- Rotor shaft of a servo motor: 17 N m peak at the drive end, 4,000 rpm. Datum: drive-end tip.
- Coupling: plain 14 k6 x 30.
- Front bearing 20 x 47 x 14, from 33 to 47, which locates the rotor both ways; a 20 mm shaft circlip sits in front of it.
- Front balance ring, bore 22.98, from 88 to 94.
- Laminated core, bore 22, from 94 to 194, pressed on.
- Rear balance ring, bore 21.98, from 194 to 200.
- Rear bearing 15 x 35 x 11, from 231 to 242.
- Resolver rotor, bore 12, from 247 to 269, then an M10 x 1 nut, 5 thick.
- Both rings and the core come on from the rear. The front ring may not be forced over the core's seat.
- A cover leaves room up to 277.
- 2,000 a year.

Everything on this shaft must run true to the bearings, so all seats are ground in one setting. It is turned from C45 bar, 275 mm long. The strongest twist is in the 14 mm end: 17 N m gives 32 MPa, which C45 bears without hardening.

The assembly order sets the steps. A 26 mm shoulder between front bearing and balance ring is the largest diameter, and the seats fall away from it on both sides. Towards the rear they are 23, 22, 15 and 12 mm, then the M10 thread. The front ring's seat is 23.04 mm, and the core's 22.04, so the ring passes clear over the core's seat and then grips. A 1 mm ramp joins the two.

The circlip groove and the 26 mm shoulder hold the front bearing both ways. A 1 mm radius eases the root of the 14 mm end.

The model, in build123d:

```python
"""Motor shaft."""

import math
from build123d import *

LEAD_IN, RAMP = 0.5, 1  # a chamfer, and the length of a small step that leads onto a seat
SEAT_GRIP = 0.01  # k6 shaft under a bearing's inner ring
SHOULDER_R = 1  # at the root of the 14 mm drive end
FRONT_BEARING = (20, 47, 14, 28.6, 7.94, 8)  # 6204
REAR_BEARING = (15, 35, 11, 21.4, 5.95, 8)  # 6202
MOTOR_CLIP = (19, 1.3, 1.2, 4, 2.6, 2, 3.6)  # DIN 471 20
NECK_END = 33
RING_L = 25
INPUT_L = 38
ADAPTER_L = 26
FRONT_SHIELD_L = 19
FRONT_BEARING_AT = 3
HOUSING_L = 188
STACK_AT = 45
STACK_L = 100
CORE_BORE = 22
CORE_GRIP = 0.04
BALANCE_W = 6
BALANCE_SEAT = 23  # the front ring passes clear over the core's seat
MOTOR_SHAFT_D, MOTOR_SHAFT_L = 14, 30  # k6
FRONT_SHOULDER_D, REAR_SHOULDER_D, RESOLVER_SHOULDER_D = 26, 19, 14.5
RESOLVER_THREAD = 10
RESOLVER_NUT_H = 5
REAR_BEARING_AT = -6
RESOLVER_AT = 10
RESOLVER_BORE = 12
RESOLVER_ROTOR_L = 22
X_RING = NECK_END
X_INPUT = X_RING + RING_L
X_ADAPTER = X_INPUT + INPUT_L
X_MOTOR = X_ADAPTER + ADAPTER_L
X_HOUSING = X_MOTOR + FRONT_SHIELD_L
X_STACK = X_HOUSING + STACK_AT
X_REAR = X_HOUSING + HOUSING_L
X_RESOLVER = X_REAR + RESOLVER_AT
X_MOTOR_SHAFT = X_MOTOR - MOTOR_SHAFT_L


def corners(rows):
    """A turned outline as (radius, z) points, with its chamfers worked in."""
    points, out = [(row[0] / 2, row[1]) for row in rows], []
    for k, row in enumerate(rows):
        if len(row) == 2:
            out.append(points[k])
            continue
        for near in (points[k - 1], points[(k + 1) % len(rows)]):
            share = row[2] / math.dist(points[k], near)
            out.append(tuple(a + (b - a) * share for a, b in zip(points[k], near)))
    return out


def turned(rows):
    with BuildSketch(Plane.XZ) as half:
        with BuildLine():
            Polyline(*corners(rows), close=True)
        make_face()
    return half.sketch


def circles_at(casting, z):
    return [e for e in casting.edges() if e.is_closed and abs(e.center().Z - z) < 1e-3]


def root_at(shaft, diameter, z):
    return [e for e in circles_at(shaft, z) if abs(2 * e.radius - diameter) < 0.1]


def motor_shaft_outline():
    """From the drive end."""
    front, rear, core, ring = FRONT_BEARING[0] + SEAT_GRIP, REAR_BEARING[0] + SEAT_GRIP, CORE_BORE + CORE_GRIP, BALANCE_SEAT + CORE_GRIP
    groove, stack = MOTOR_SHAFT_L + FRONT_BEARING_AT - MOTOR_CLIP[2], X_STACK - X_MOTOR_SHAFT
    collar, core_end = MOTOR_SHAFT_L + FRONT_BEARING_AT + FRONT_BEARING[2], stack + STACK_L + BALANCE_W + 2
    bearing, resolver = X_REAR + REAR_BEARING_AT - X_MOTOR_SHAFT, X_RESOLVER - X_MOTOR_SHAFT
    nut, relief = resolver + RESOLVER_ROTOR_L, RESOLVER_THREAD - 1.6
    end = nut + RESOLVER_NUT_H + 1
    return [(0, 0), (MOTOR_SHAFT_D + SEAT_GRIP, 0, 0.8), (MOTOR_SHAFT_D + SEAT_GRIP, MOTOR_SHAFT_L), (front, MOTOR_SHAFT_L, 0.3), (front, groove), (MOTOR_CLIP[0], groove),
            (MOTOR_CLIP[0], groove + MOTOR_CLIP[1]), (front, groove + MOTOR_CLIP[1]), (front, collar), (FRONT_SHOULDER_D, collar, LEAD_IN), (FRONT_SHOULDER_D, stack - BALANCE_W, LEAD_IN),
            (ring, stack - BALANCE_W), (ring, stack - RAMP), (core, stack), (core, core_end, 1),
            (REAR_SHOULDER_D, core_end), (REAR_SHOULDER_D, bearing, 0.3), (rear, bearing), (rear, bearing + REAR_BEARING[2] + 0.5),
            (RESOLVER_SHOULDER_D, bearing + REAR_BEARING[2] + 1.5), (RESOLVER_SHOULDER_D, resolver), (RESOLVER_BORE - 0.02, resolver), (RESOLVER_BORE - 0.02, nut - 2.5, LEAD_IN),
            (relief, nut - 2.5), (relief, nut - 0.5), (RESOLVER_THREAD, nut - 0.5), (RESOLVER_THREAD, end, 0.8), (0, end)]


with BuildPart() as shaft:
    revolve(turned(motor_shaft_outline()), Axis.Z)
    fillet(root_at(shaft, MOTOR_SHAFT_D, MOTOR_SHAFT_L), SHOULDER_R)

result = shaft.part
```
